This small gear spins at up to 6,400 rpm on a fixed steel pin in a servo gearbox. It carries one wheel and drives another. z = 0 is the thrust face of the bush below; mm.

- Pin: hardened, Ø2.005, standing still.
- Carried wheel: aluminium, 1.0 thick from z 0.1, round hole Ø4.2. It must pass 0.028 N m to the pinion without slipping.
- Driven wheel: brass, 47 teeth, module 0.3, profile shift −0.5, 9 from the pin, z 1.55 to 3.05.
- Another gear's end face lies above, at z 3.5. Both ends need 0.1 of float.
- Radial load: 15 N at overload.
- Lubrication: grease, filled once.
- Make 3,000 a year; holes are reamed, none below 2 mm.

At 9 mm centres the 47-tooth wheel calls for 13 teeth, shifted +0.5. The pinion also has to be its own bearing, since the root circle is only 3.45 mm and has no room for a separate bush. Drawn phosphor bronze does both: 15 / (2 × 3.0) = 2.5 MPa on the pin, between the bore's lead-ins.

It is turned and reamed from bar, then hobbed on its bore. The length is 3.3 mm, which leaves the float at both ends.

The teeth run the full length. Over the lowest 1.0 mm they are turned down to 4.24 mm stubs, which bite into the wheel's 4.2 mm hole; the full teeth above form the shoulder.

That grip squeezes the bore, so it is reamed to 2.04 mm and closes to about 2.02. The rim under the teeth is 0.7 mm, about one tooth depth.

The part in build123d (millimetres):

```python
"""First pinion. Drawn bronze bears its 15 N, and is its own bush on the centre pin at 6400 rpm.

The part's z = 0 is its lower end, 0.1 above the bush's thrust face. TROUGH and the _Z values are heights above the servo's base.
"""

import math
from build123d import *

EDGE_BREAK = 0.15
TROUGH = 23.4
PRESSURE_ANGLE = 20
FIRST_PINION = (0.3, 13, 0.5, 0.02)
FIRST_BORE_D = 2.04  # reamed wider, since the first wheel's grip closes it
FLOAT = 0.1
BUSH_FLANGE_T = 0.3
FIRST_STUB = (4.2, 0.04)
TOOTH_CHAMFER = 0.15
FIRST_WHEEL_T = 1.0
SECOND_WHEEL_T = 1.5
WHEEL_GAP = 0.45  # between wheels that overlap, whose floats add up to 0.3
FIRST_Z = TROUGH + BUSH_FLANGE_T + FLOAT
SECOND_Z = FIRST_Z + FIRST_WHEEL_T + WHEEL_GAP
THIRD_Z = SECOND_Z + SECOND_WHEEL_T + WHEEL_GAP
FIRST_PINION_L = THIRD_Z - FLOAT - FIRST_Z


def polar(radius, angle):
    return radius * math.cos(angle), radius * math.sin(angle)


def half_section(*points):
    """The (radius, z) outline of a round piece, ready to revolve."""
    with BuildSketch(Plane.XZ) as sketch:
        Polygon(*points, align=None)
    return sketch.sketch


def tip_d(gear):
    module, teeth, shift, _ = gear
    return module * (teeth + 2 + 2 * shift)


def root_d(gear):
    module, teeth, shift, _ = gear
    return module * (teeth - 2.5 + 2 * shift)


def flank(gear, outside_d):
    """Three points up an involute flank, as (radius, angle from the tooth's middle)."""
    module, teeth, shift, thinning = gear
    alpha = math.radians(PRESSURE_ANGLE)
    base = module * teeth / 2 * math.cos(alpha)
    at_base = (math.pi / 2 + 2 * shift * math.tan(alpha) - thinning / module) / teeth + math.tan(alpha) - alpha
    low, high = max(base, root_d(gear) / 2), outside_d / 2
    rolls = [(r, math.acos(base / r)) for r in (low, (low + high) / 2, high)]
    return [(r, at_base - math.tan(roll) + roll) for r, roll in rolls]


def tooth_gaps(gear):
    """All gaps of a gear whose first tooth lies on +x."""
    teeth, root = gear[1], root_d(gear) / 2
    side = [(r, math.pi / teeth - half) for r, half in flank(gear, tip_d(gear) + 0.02)]
    left, right = [polar(r, a) for r, a in side], [polar(r, -a) for r, a in side]
    with BuildSketch() as gap:
        with BuildLine():
            ThreePointArc(*left)
            Polyline(left[2], (side[2][0] + 0.3, 0), right[2])
            ThreePointArc(*right)
            if side[0][0] > root:
                Polyline(left[0], polar(root, side[0][1] * 0.7), polar(root, -side[0][1] * 0.7), right[0])
            else:
                Line(left[0], right[0])
        make_face()
    with BuildSketch() as gaps:
        with PolarLocations(0, teeth, start_angle=180 / teeth):
            add(gap.sketch)
    return gaps.sketch


def pinion_outline(gear, length, stub_d, stub_length, lead):
    """A pinion's turned outside from the stub's end on, as (radius, z). Its teeth run the whole length, and from z = 0 are turned down to stubs."""
    tip, stub = tip_d(gear) / 2, stub_d / 2
    return [(stub - lead, 0), (stub, lead), (stub, stub_length), (tip, stub_length), (tip, length - TOOTH_CHAMFER), (tip - TOOTH_CHAMFER, length)]


def bore_outline(diameter, length):
    """A bore from its top down to z = 0, with a lead-in at both ends."""
    r = diameter / 2
    return [(r + EDGE_BREAK, length), (r, length - EDGE_BREAK), (r, EDGE_BREAK), (r + EDGE_BREAK, 0)]


outside = pinion_outline(FIRST_PINION, FIRST_PINION_L, sum(FIRST_STUB), FIRST_WHEEL_T, TOOTH_CHAMFER)
with BuildPart() as pinion:
    revolve(half_section(*bore_outline(FIRST_BORE_D, FIRST_PINION_L), *outside))
    extrude(tooth_gaps(FIRST_PINION), amount=FIRST_PINION_L, mode=Mode.SUBTRACT)

result = pinion.part
```
